Keep rain and dust out of a mower's electrics box, along the sides of its lid. On each side a flange of the lid hangs inside the box's wall, with a gap of 2 mm between them.

Datum: the knee where the lid's level top meets its rear slope of 36 degrees. The flange runs 124 mm forward from the knee and 112 mm down the slope, and reaches 22 mm below the lid's outer face; the first 4 mm are bend. Within 9 mm of the knee the flange is interrupted, and sealer fills only the top 4 mm of this notch. M5 screws cross the gap 12 mm below the face: 113 and 19 mm ahead of the knee, and 92 mm down the slope. The inner face of the box's back wall is 91 mm behind the knee, and the wall's top edge is 71 mm below it. The lid comes off for service, and the seal should stay on it. Two to a mower, 1,200 a year.

The gap is shallow and long, and both faces are painted sheet that isn't quite flat, so the seal must be soft. Closed-cell foam, 3 mm thick, is squeezed by a third in the 2 mm gap and doesn't soak up water. An adhesive face keeps it on the lid.

I cut it in one piece that bends with the knee, because a joint there would leak just where the flange is interrupted. The band is 18 mm wide: it starts 4 mm below the lid's face, clear of the bend, and ends level with the flange's lower edge. Three 5.5 mm holes let the screws through. A steel-rule die cuts outline and holes together. Half the pieces are cut with the adhesive side down, so one die serves left and right.

A band that only followed the flange would leak in two places. Below the sealer, the notch at the knee leaves the foam with nothing behind it, over 15 mm at its upper edge and 4 mm at its lower one, so it isn't squeezed there. I ask the lid's designer to have the notch filled with sealer to its full depth of 22 mm, flush with the flange, before the seal goes on; tape across the flange's inner face holds the sealer while it sets. And if the band ended where the flange does, water that runs down the seal's upper edge would drip off 3 mm ahead of the back wall, inside the box. So the band runs 5 mm further down the slope, and its upper corner lies on the back wall's top edge, pressed 0.4 mm onto it. The band's end slants, so at the wall's inner face the edge presses 2.2 mm into the foam. If that lifts the end, it dams the water, so I want water poured along the first seal fitted, to see that it runs off outside the wall. I also ask for a flange 2 mm longer there, 114 mm down the slope, or the added foam would have nothing behind it; the flange then still clears the wall by 1.7 mm. The last 3 mm of foam stays without a flange behind it: it bridges that gap and rests on the wall's edge.

The model, in build123d:

```python
"""Side seal, lying flat: z is its thickness.

The model's x and y are the mower's y (to the rear) and z (up), which the names and comments below use.
The knee is at x = 350, y = 376.
"""

import math
from build123d import *

SHEET_T = 2
BOX_Y = (220, 443)
BOX_Z = 376
SLOPE_Y = 350
SLOPE_Z = 309
SLOPE = math.degrees(math.atan2(BOX_Z - SLOPE_Z, BOX_Y[1] - SLOPE_Y))
SLOPE_L = math.hypot(BOX_Z - SLOPE_Z, BOX_Y[1] - SLOPE_Y)
PANEL = Plane((0, SLOPE_Y, BOX_Z), (1, 0, 0), Vector(0, 0, 1).rotate(Axis.X, -SLOPE))
FLANGE_W = 22
SCREW_DROP = 12
SIDE_SEAL_T = 3
LID_SIDE_SCREWS = [(237, BOX_Z - SCREW_DROP), (331, BOX_Z - SCREW_DROP), tuple(PANEL.from_local_coords((0, 92, -SCREW_DROP)))[1:]]
CLEAR = {3: 3.4, 4: 4.5, 5: 5.5, 6: 6.6, 8: 9, 10: 11}  # clearance holes
CUT = Mode.SUBTRACT


def across(axis, at=0):
    """The sketch plane square to an axis: (y, z) for x, (x, z) for y, (x, y) for z."""
    return {"x": Plane.YZ.offset(at), "y": Plane.XZ.offset(-at), "z": Plane.XY.offset(at)}[axis]


def prism(sketch, axis, a, b, mode=Mode.ADD, taper=0):
    """Extrudes a sketch along an axis from a to b."""
    way = Vector(*(float(axis == k) for k in "xyz")) * math.copysign(1, b - a)
    faces = [face if face.normal_at().dot(way) > 0 else -face for face in (across(axis, a) * sketch).faces()]
    extrude(faces, abs(b - a), dir=way, taper=taper, mode=mode)


def polygon(points, radius=0):
    with BuildSketch() as sketch:
        Polygon(*points)
        if radius:
            fillet(sketch.vertices(), radius)
    return sketch.sketch


def circles(points, d, bore=0):
    with BuildSketch() as sketch:
        with Locations(*points):
            Circle(d / 2)
            if bore:
                Circle(bore / 2, mode=CUT)
    return sketch.sketch


LID_Y = BOX_Y[0] + 2 * SHEET_T
SEAL_SPAN = (LID_Y + 2, SLOPE_L + 2)  # from this y to so far down the slope: the upper corner lies on the back wall's top edge


def lid_band(depths, start, end):
    """A band in (y, z) between two depths under the lid's top, from y = start over the knee to so far down the slope."""
    upper, lower = ([(start, BOX_Z - d), (SLOPE_Y - d * math.tan(math.radians(SLOPE / 2)), BOX_Z - d),
                     tuple(PANEL.from_local_coords((0, end, -d)))[1:]] for d in depths)
    return polygon(lower + upper[::-1])


with BuildPart() as seal:
    prism(lid_band((2 * SHEET_T, FLANGE_W), *SEAL_SPAN), "z", 0, SIDE_SEAL_T)
    prism(circles(LID_SIDE_SCREWS, CLEAR[5]), "z", 0, SIDE_SEAL_T, CUT)

result = seal.part
```
